On a tracked pool cleaner, this part carries the left wheels and the ends of the brush and drive pinion, and bolts to the chassis. From the front axle, rearward and up in mm: rear axle (330, -23.5), brush (-24.2, -27.6), pinion (12, 34.7), chassis screws of 4.2 at (34, 33), (34, -31), (252, -6) and (267, -6). The chassis also has a 20 hole round the pinion's axis and a 6.3 hole at (160, 15). Its wall lies 29 inboard of the wheels' plane; the upper front screw's pad lies 15 inboard. Bushes are 10 (brush) and 16 (pinion) outside. The axles are 10 mm shoulder screws with M8 nuts, their shoulders ending 15 inboard. Outboard, only the space between the track's runs is free. A rear wheel may take 100 N when the cleaner is set down. It works in chlorinated water; 150,000 are needed a year.

Four axes and their supports in one piece call for a moulding; ABS is stiff enough and stands the water. The web is 2.8 mm thick, with ribs that tie each axle to the screws. The rear axle overhangs the last screw by 63 mm, so the rim and ribs there deepen to 26 mm. Under 100 N the tail should give about 1 mm, still to be tested.

A sleeve round the pinion's bush enters the 20 mm hole and centres the plate, and a 6 mm dowel clocks it. The screws then only clamp. They sit in towers open to the outside, so the plate goes on from the side.

Each axle passes a close 6 mm land and its shoulder seats on the nut, held in a hexagonal trap. Tightening therefore squeezes steel on steel and no plastic creeps. Between the wheels, a skirt flares out to 10 mm beyond the wheels' plane, above the track's lower run.

The part in build123d (millimetres):

```python
"""Left side plate. x runs rearward from the front axle, y up from the floor, z outboard from the wheels' plane, which lies 0.5 inboard of their inner faces; the front axle is at y = 64.9.
The tub is the chassis, drawn here to fit the towers to it; its x runs across from the cleaner's middle, y rearward, z up."""

import functools
import math
from build123d import *

DRAFT, FINE_DRAFT = 1, 0.6  # on walls and bosses; on ribs and teeth
COVE, ROOT_R = 1.5, 1  # inside corners between walls, with a wall more outside; roots of the side plates' rim, ribs and bosses
CLEAR = {2.9: 3.3, 3.5: 4, 4.2: 4.8}
WHEELBASE = 330
TRACK_X = 156
TRACK_TEETH, FRONT_TEETH, REAR_TEETH = 98, 38, 23
TRACK_LAND = -0.5
TRACK_RIDGE = 5.5
TOOTH_DEPTH = 3
PITCH = 10
for _ in range(8):  # the pitch that closes the loop
    FRONT_R, REAR_R = (n * PITCH / (2 * math.pi) for n in (FRONT_TEETH, REAR_TEETH))
    FALL = 2 * math.atan((FRONT_R - REAR_R) / WHEELBASE)  # slope of the upper run
    PITCH = (2 * WHEELBASE + FRONT_R * (math.pi + FALL) + REAR_R * (math.pi - FALL)) / TRACK_TEETH
FRONT_AXLE, REAR_AXLE = (0, FRONT_R + TRACK_RIDGE), (WHEELBASE, REAR_R + TRACK_RIDGE)  # x, y; in the tub's axes y, z
AXLE_D = 10
AXLE_SEAT, AXLE_LAND, AXLE_BOSS_D, AXLE_BOSS_END = 15, 6, 18.6, -23  # the axle's shoulder goes through a close land of the side plate, and seats on its nut
MODULE = 1.5
RING_TEETH = 69
PINION_TEETH = 20
GEAR_CENTRES = MODULE * (RING_TEETH - PINION_TEETH) / 2
PINION_SLEEVE_D = 19.8
BRUSH_D = 75
BRUSH_L = 252
BRUSH_PRESS = 0.2  # the floor bends the fins so far, with under 1 N, so that the tracks keep the nose's weight
BRUSH_ANGLE = 180 + math.degrees(math.asin((FRONT_AXLE[1] - BRUSH_D / 2 + BRUSH_PRESS) / GEAR_CENTRES))
DRIVE_ANGLE = 71  # where the pinion stands in its ring
BRUSH_AXIS, DRIVE_AXIS = ((GEAR_CENTRES * math.cos(math.radians(a)), FRONT_AXLE[1] + GEAR_CENTRES * math.sin(math.radians(a))) for a in (BRUSH_ANGLE, DRIVE_ANGLE))
SIDE_WEB, SIDE_FLANGE, SIDE_FRONT_R, SIDE_REAR_R = (-4.4, -1.6), -10, 58.5, 35.5
SKIRT_BOTTOM, SKIRT_OUT, SKIRT_PANEL, SKIRT_KNEE, SKIRT_STEP = 13, 10, 4, 46, (232, 36)
SIDE_RIBS, SKIRT_EDGE = (46, 70), 3.8
SIDE_SCREWS, SIDE_DOWEL, DOWEL_D = [(34, 98), (34, 34), (252, 59), (267, 59)], (160, 80), 6
TOWER_D, TOWER_FLOOR, TAIL_Y, TAIL_DEPTH = 14, 3, (195, 235), -27.5  # screw towers; the rim and ribs deepen toward the rear axle
TUB_X, TUB_FRONT, TUB_REAR, TUB_FLOOR, TUB_WALL, TUB_CORNERS = 126.5, -24, 294, 14, 3, (34, 22)
TUB_RIM, TUB_ARCH = -62, BRUSH_D / 2 + 3  # its flange below the shell's rim; the arch over the brush
TUB_SLOPE = ((264, TUB_FLOOR), (295, 46))  # the face that carries the drain grid
NICHE_X, NICHE_Y = 110, (47, 91)  # the shelves that carry the motor unit
PAD_R, PAD_DEPTH, PAD_WALL, PAD_HANGS = 4.6, 16, 2.3, 80  # pads for the side plates' screws; above that height they hang from the flange
TOP = Location((0, 0, 201), (6.6, 0, 0))
BOX_FLANGE_Z = 116.7


def lean(height, degrees=DRAFT):
    return abs(height) * math.tan(math.radians(degrees))


def polar(r, degrees, centre=(0, 0)):
    return centre[0] + r * math.cos(math.radians(degrees)), centre[1] + r * math.sin(math.radians(degrees))


def spot(place, *xyz):
    return [round(v, 3) for v in (place * Pos(*xyz)).position]


def both_sides(half):
    """A symmetric plan, anticlockwise, from its right half listed front to rear."""
    return [*half, *((-p[0], *p[1:]) for p in reversed(half))]


def oblong(x0, x1, y0, y1, r=0):
    return [(x0, y0, r), (x1, y0, r), (x1, y1, r), (x0, y1, r)]


def outline(corners, inset=0.0, z=0.0):
    """A closed wire through corners (x, y, radius), moved inward by inset."""
    spots = [Vector(p[0], p[1], z) for p in corners]
    turn = math.copysign(1, sum(a.cross(b).Z for a, b in zip(spots, spots[1:] + spots[:1])))
    arcs = []
    for k, corner in enumerate(corners):
        a, b = (spots[k] - spots[k - 1]).normalized(), (spots[(k + 1) % len(spots)] - spots[k]).normalized()
        na, nb = Vector(-a.Y, a.X) * turn, Vector(-b.Y, b.X) * turn
        tip = spots[k] + (na + nb) * (inset / (1 + na.dot(nb)))
        if len(corner) < 3 or not corner[2]:
            arcs.append([tip])
            continue
        r = max(corner[2] - inset * math.copysign(1, a.cross(b).Z * turn), 0.3)
        half = math.acos(a.dot(b)) / 2
        arcs.append([tip - a * (r * math.tan(half)), tip + (b - a).normalized() * (r / math.cos(half) - r), tip + b * (r * math.tan(half))])
    edges = []
    for arc, after in zip(arcs, arcs[1:] + arcs[:1]):
        if len(arc) == 3:
            edges.append(Edge.make_three_point_arc(*arc))
        edges.append(Edge.make_line(arc[-1], after[0]))
    return Wire(edges)


def drafted(corners, z0, z1, draft=DRAFT, inset=0.0):
    """A prism with that plan at z0, which narrows toward z1 by the draft."""
    if not draft:
        return Solid.extrude(Face(outline(corners, inset, z0)), (0, 0, z1 - z0))
    return Solid.make_loft([outline(corners, inset, z0), outline(corners, inset + lean(z1 - z0, draft), z1)], ruled=True)


def post(d, z0, z1, draft=DRAFT):
    """A round boss or core pin, d across at z0, which narrows toward z1 by the draft."""
    plane = Plane((0, 0, z0), z_dir=(0, 0, z1 - z0))
    return Solid.make_cone(d / 2, d / 2 - lean(z1 - z0, draft), abs(z1 - z0), plane) if draft else Solid.make_cylinder(d / 2, abs(z1 - z0), plane)


def hole(d, z0, z1, lead=0.4):
    """A straight hole with a lead-in at its mouth, z0."""
    way = math.copysign(1, z1 - z0)
    return turned([(0, z0), (d / 2 + lead, z0), (d / 2, z0 + way * lead), (d / 2, z1), (0, z1)])


def across(side_view, x0, x1, inset=0.0):
    """A side view (y, z, radius), drawn out along x."""
    return Plane.YZ * drafted(side_view, x0, x1, 0, inset)


def lengthwise(front_view, y0, y1, inset=0.0):
    """A front view (x, z, radius), drawn out along y."""
    return Plane.XZ * drafted(front_view, -y0, -y1, 0, inset)


def block(x0, x1, y0, y1, z0, z1):
    return drafted(oblong(min(x0, x1), max(x0, x1), y0, y1), z0, z1, 0)


def turned(profile):
    """A half section (r, z, radius), revolved about z."""
    return Solid.revolve(Plane.XZ * Face(outline(profile)), 360, Axis.Z)


def rib(a, b, t, z0, z1):
    """A drafted rib from a to b in plan, t thick at its root z0."""
    length, angle = math.dist(a, b), math.degrees(math.atan2(b[1] - a[1], b[0] - a[0]))
    return Location((*a, 0), angle) * drafted(oblong(0, length, -t / 2, t / 2), z0, z1, FINE_DRAFT)


def lug(at, r, root, x0, x1):
    """An eye about an axis along x through at (y, z), which stands on the level root."""
    way, foot = math.copysign(1, at[1] - root), r + lean(at[1] - root, 2)
    side = Wire([Edge.make_three_point_arc((at[0] - r, at[1]), (at[0], at[1] + way * r), (at[0] + r, at[1])),
                 *Wire.make_polygon([(at[0] + r, at[1]), (at[0] + foot, root), (at[0] - foot, root), (at[0] - r, at[1])], close=False).edges()])
    x0, x1 = sorted((x0, x1))
    eye = Solid.extrude(Plane.YZ.offset(x0) * Face(side), (x1 - x0, 0, 0))
    return (eye & drafted(oblong(x0, x1, at[0] - 2 * r, at[0] + 2 * r), root, at[1] + way * (r + 1), FINE_DRAFT)).solid()


def path(spots):
    """A closed wire: a pair of points starts an arc through the second, a single point a line."""
    edges = []
    for spot, after in zip(spots, spots[1:] + spots[:1]):
        curved = len(spot) == 2 and (Vector(spot[1]) - Vector(spot[0])).cross(Vector(after[0]) - Vector(spot[0])).length > 1e-3
        edges.append(Edge.make_three_point_arc(*spot, after[0]) if curved else Edge.make_line(spot[0], after[0]))
    return Wire(edges)


def creases(body, hollow=False):
    """The edges at which two faces of a body meet at an angle: the outside corners, or the hollow ones."""
    faces, found = {}, ShapeList()
    for face in body.faces():
        for edge in face.edges():
            faces.setdefault(edge, []).append(face)
    for edge, pair in faces.items():
        if len(pair) == 2:
            a, b = (face.normal_at(edge @ 0.5) for face in pair)
            if a.get_angle(b) > 20 and body.is_inside(edge @ 0.5 + (a - b).normalized() * 0.05) == hollow:
                found.append(edge)
    return found


def tub_plan():
    return both_sides([(TUB_X, TUB_FRONT, TUB_CORNERS[0]), (TUB_X, TUB_REAR, TUB_CORNERS[1])])


def tub_side(z, wall=0.0):
    """x of the tub's side at height z."""
    return TUB_X + lean(z - TUB_FLOOR) - wall


@functools.cache
def tub_body(wall):
    """The tub as a solid, or with wall the room in it; both run on above the flange."""
    r, ((y0, z0), (y1, z1)) = TUB_ARCH + wall, TUB_SLOPE
    foot = polar(r, 2, BRUSH_AXIS)
    arch = path([((-60, BRUSH_AXIS[1] + r),), (polar(r, 90, BRUSH_AXIS), polar(r, 45, BRUSH_AXIS)), (foot,), ((foot[0] + lean(foot[1], 2), 0),), ((-60, 0),)])
    with BuildPart() as body:
        add(drafted(tub_plan(), TUB_FLOOR + wall, 200, -DRAFT, wall - lean(wall)))
        add(Solid.extrude(Plane.YZ.offset(-140) * Face(arch), (280, 0, 0)), mode=Mode.SUBTRACT)
        add(across([(2 * y0 - y1, 2 * z0 - z1), (340, 2 * z0 - z1), (340, z1 + (340 - y1) * (z1 - z0) / (y1 - y0))], -140, 140, -wall), mode=Mode.SUBTRACT)
        for s in (-1, 1):
            niche = drafted(oblong(*sorted((s * NICHE_X, s * 150)), *NICHE_Y, 3), BOX_FLANGE_Z - TUB_WALL + wall, 0, -DRAFT, -wall)
            add(niche.fillet(COVE + wall, niche.faces().sort_by(Axis.Z)[-1].edges()), mode=Mode.SUBTRACT)
        fillet(creases(body.part).filter_by_position(Axis.Z, 0, 190), COVE + TUB_WALL - wall)
    return body.part


def screw_pad(y, z):
    """A pad for a screw of the side plate, the groove that cores it, and the x of its face."""
    wall, groove = tub_side(z), PAD_R - PAD_WALL
    if z > PAD_HANGS:  # outside the wall, cored from above
        face, flange = wall + PAD_DEPTH - TUB_WALL, spot(TOP, 0, y - 7, TUB_RIM - TUB_WALL / 2)[2]
        pad = lug((y, z), PAD_R, flange, wall - 1.5, face + lean(flange - z, FINE_DRAFT))
        return pad, drafted(oblong(wall - 6, face - PAD_WALL, y - groove, y + groove), z + PAD_R - 0.4, flange + 5, -DRAFT), face
    pad = lug((y, z), PAD_R, TUB_FLOOR + 1, wall - PAD_DEPTH - 0.5, wall - 1.5) & tub_body(1)  # inside the wall, cored from below
    return pad, drafted(oblong(wall - PAD_DEPTH + PAD_WALL + 0.7, wall + 3, y - groove, y + groove), z - PAD_R + 0.4, 0, -DRAFT), wall


def hull(inset, z):
    """The side plate's outline round both axles."""
    r0, r1 = SIDE_FRONT_R - inset, SIDE_REAR_R - inset
    line = math.degrees(math.atan2(REAR_AXLE[1] - FRONT_AXLE[1], WHEELBASE))
    a = math.degrees(math.acos((r0 - r1) / math.dist(FRONT_AXLE, REAR_AXLE)))
    at = lambda centre, r, angle: (*polar(r, line + angle, centre), z)
    return path([(at(FRONT_AXLE, r0, a), at(FRONT_AXLE, r0, 180)), (at(FRONT_AXLE, r0, -a),), (at(REAR_AXLE, r1, -a), at(REAR_AXLE, r1, 0)), (at(REAR_AXLE, r1, a),)])


def skirt(wall):
    """The panel between the wheels, which flares a little toward the track's lower run; with wall the room in it."""
    low, (step_y, step_z) = SIDE_WEB[0] - 1 if wall else SIDE_WEB[1] - 0.5, SKIRT_STEP
    under_track = lambda y: FRONT_AXLE[1] + (FRONT_R + TRACK_LAND - TOOTH_DEPTH - 3) / math.cos(FALL) - y * math.tan(FALL)
    plan = [(10, SKIRT_BOTTOM), (WHEELBASE, SKIRT_BOTTOM), (WHEELBASE, step_z), (step_y, step_z, 3), (step_y, under_track(step_y), 5), (10, under_track(10))]
    sweep_ = [(0, -20), (140, -20), (140, SKIRT_PANEL), (SKIRT_KNEE, SKIRT_PANEL, 20), (SKIRT_BOTTOM + 6, SKIRT_OUT, 6), (0, SKIRT_OUT)]
    body = drafted(plan, low, SKIRT_OUT + 1, DRAFT, wall) & across(sweep_, 0, WHEELBASE + 5, wall)
    body = body.fillet(SKIRT_EDGE - wall, [edge for edge in creases(body) if edge.bounding_box().min.Z > 0 and 15 < edge.center().X < WHEELBASE - 5])
    return body.cut(*(Pos(*axle) * post(2 * (r + 2 + wall), low - 1, 30, -DRAFT) for axle, r in ((FRONT_AXLE, FRONT_R), (REAR_AXLE, REAR_R))))


def side_ribs():
    """The ribs that tie each axle to its screws, as (from, to, depth)."""
    (upper, lower, first, second), (y, z) = SIDE_SCREWS, REAR_AXLE
    front = [(FRONT_AXLE, to, AXLE_BOSS_END) for to in (lower, DRIVE_AXIS, BRUSH_AXIS)] + [(upper, to, -14) for to in (FRONT_AXLE, lower, DRIVE_AXIS)]
    top, bottom = (first[0], 2 * z + 8), (first[0], 0)
    tail = [(bottom, top), (first, second), (second, REAR_AXLE), (second, (y - 24, 2 * z)), (second, (y - 18, 0)), (bottom, REAR_AXLE), ((y, 0), (y, 2 * z))]
    return front + [(a, b, TAIL_DEPTH) for a, b in tail]


(inner, outer), (y0, y1) = SIDE_WEB, TAIL_Y
here = Plane.YZ.offset(TRACK_X).location.inverse()
tub = here * drafted(tub_plan(), TUB_FLOOR, 200, -DRAFT)
behind = (skirt(1.3) + block(-70, 400, 0, 130, -40, inner + 0.5)) & Solid.extrude(Face(hull(1.8, -40)), (0, 0, 80))
with BuildPart() as plate:
    add(Solid.make_loft([hull(0, outer), hull(lean(SIDE_FLANGE - outer), SIDE_FLANGE)], ruled=True))
    fillet(plate.faces().sort_by(Axis.Z)[0].edges(), 1.6)
    add(Solid.make_loft([hull(2.8, inner), hull(2.6, SIDE_FLANGE)], ruled=True), mode=Mode.SUBTRACT)
    add(skirt(0))
    add(skirt(2.6), mode=Mode.SUBTRACT)
    add([rib((SKIRT_STEP[0] - 2.2, z), (WHEELBASE - math.sqrt((REAR_R + 3) ** 2 - (z - REAR_AXLE[1]) ** 2), z), 2, outer - 0.5, SKIRT_PANEL - 0.6) for z in SIDE_RIBS])
    # all that follows is behind the plate or under a wheel
    rim = Solid.make_loft([hull(0.8, inner + 0.5), hull(1.2, TAIL_DEPTH)], ruled=True) - Solid.make_loft([hull(3.4, inner + 0.5), hull(3, TAIL_DEPTH)], ruled=True)
    add(rim & lengthwise([(y0 - 10, 0), (y0, SIDE_FLANGE + 2), (y1, TAIL_DEPTH - 1), (400, TAIL_DEPTH - 1), (400, 0)], 0, 130))
    add([rib(a, b, 2.5, SKIRT_OUT, depth) & behind for a, b, depth in side_ribs()])
    with Locations(FRONT_AXLE, REAR_AXLE):  # seat of the axle, with a trap for its nut
        add([post(AXLE_BOSS_D + 0.4, inner + 0.5, AXLE_BOSS_END, FINE_DRAFT), post(AXLE_BOSS_D, outer - 0.5, 0)])
        add([hole(AXLE_D + 0.1, 0, -AXLE_LAND), post(AXLE_D + 0.1, -AXLE_LAND, -AXLE_SEAT, -FINE_DRAFT), post(AXLE_BOSS_D - 2, AXLE_BOSS_END, -30, -20)], mode=Mode.SUBTRACT)
        add(drafted([polar(12.92 / math.sqrt(3), 60 * k) for k in range(6)], -AXLE_SEAT, -30, -FINE_DRAFT), mode=Mode.SUBTRACT)
    with Locations(BRUSH_AXIS):  # hub for the brush, with the seat of its bush
        add(post(23, inner + 0.5, BRUSH_L / 2 + 0.8 - TRACK_X))
        add(post(17.6, inner, -40, -DRAFT), mode=Mode.SUBTRACT)
        add(post(14, inner + 0.5, outer - 9))
        add(hole(10 - 0.09, outer, -15), mode=Mode.SUBTRACT)
    with Locations(DRIVE_AXIS):  # sleeve with the seat of the pinion's bush
        add(post(PINION_SLEEVE_D + 0.55, inner + 0.5, tub_side(DRIVE_AXIS[1], TUB_WALL - 0.3) - TRACK_X, FINE_DRAFT))
        add([hole(16, outer, outer - 11), post(16, outer - 11, -35, -FINE_DRAFT)], mode=Mode.SUBTRACT)
    add(rib(*SIDE_SCREWS[2:], 8, inner + 0.4, TAIL_DEPTH + 3.5))  # it joins the two rear towers
    for at in SIDE_SCREWS:  # towers, in which the screws are driven from outside
        pad, _, face = screw_pad(*at)
        add(Pos(*at) * post(TOWER_D, inner + 0.5, face - TRACK_X - 0.2) - [tub, here * pad])
        add([Pos(*at) * post(TOWER_D - 4.4, outer + 0.1, face + TOWER_FLOOR - TRACK_X), Pos(*at) * post(CLEAR[4.2], 0, -35, 0)], mode=Mode.SUBTRACT)
    with Locations(SIDE_DOWEL):
        wall = tub_side(SIDE_DOWEL[1]) - TRACK_X
        add([post(9.4, SKIRT_PANEL - 2.1, wall + 0.1), post(DOWEL_D, wall + 0.5, wall - 2.6)])
        add(post(3.8, wall - 2.6, SKIRT_PANEL - 2.8, FINE_DRAFT), mode=Mode.SUBTRACT)
    bays = [face for face in plate.faces().filter_by(Plane.XY).filter_by_position(Axis.Z, inner - 0.01, inner + 0.01) if face.area > 150]
    fillet([edge for edge in creases(plate.part, hollow=True) if any(edge in bay.edges() for bay in bays)], ROOT_R)

result = plate.part
```
